- Job: stays on a customer's steel pedestal and lets a robot arm be screwed on and taken off.
- Pedestal: plain steel top, 550 mm square. It may be welded but not drilled.
- Robot foot: flat, 455 mm square, centred on this part. Eight M20 screws come down through it at (±200, ±146) and (±115, ±192.5) mm from the centre, and reach 31 mm below the foot.
- Loads from the robot: 13 kN m tipping, as an allowance above its strongest drive's 9.2, and 6.75 kN m twisting.
- Place: indoors, coolant mist.
- Number: 400 a year.

The part has to weld to the pedestal and hold eight threads, so it is one thick plate of mild steel S235, flame-cut, drilled, tapped and painted. Its sides and underside stay bare until it is welded on, as paint there would make the weld porous and give off harmful fumes.

It is 490 mm square. That carries the whole foot and leaves (550 − 490)/2 = 30 mm of pedestal all round for the weld.

The screws reach 31 mm down. At 40 mm thick, the plate gives them that full depth, 1.5 times their diameter, and their ends stay 9 mm clear of the pedestal. The threads run right through, which is simplest to tap.

If the foot tips about its edge, each of the two farthest screws takes 13 × 10⁶ × 427.5 / 627,000 = 8.9 kN, which is little for an M20. The holes nearest the edge are 45 mm in.

The plate weighs 0.49 × 0.49 × 0.04 × 7,850 = 75 kg, so it needs a hoist. Its top isn't machined, so flatness must be checked after welding.

The model, in FreeCAD:

```python
"""Pedestal plate."""

import FreeCAD as App
import Part
from FreeCAD import Vector

PLATE_W, PLATE_T = 490, 40                      # pedestal plate


def grid(us, vs):
    return [(u, v) for u in us for v in vs]


ANCHORS = grid((-200, 200), (-146, 146)) + grid((-115, 115), (-192.5, 192.5))


def pad(width, thickness, radius):
    """A square plate centred on the z axis, with its upright edges rounded."""
    solid = Part.makeBox(width, width, thickness, Vector(-width / 2, -width / 2, 0))
    upright = [e for e in solid.Edges if e.BoundBox.ZLength > thickness / 2]
    return solid.makeFillet(radius, upright)


def drill(solid, face, at, d, depth):
    """Cuts holes that enter at face and run down."""
    return solid.cut([Part.makeCylinder(d / 2, depth, Vector(x, y, face), Vector(0, 0, -1)) for x, y in at])


result = drill(pad(PLATE_W, PLATE_T, 8), PLATE_T, ANCHORS, 20, PLATE_T + 5)
Part.show(result)
```
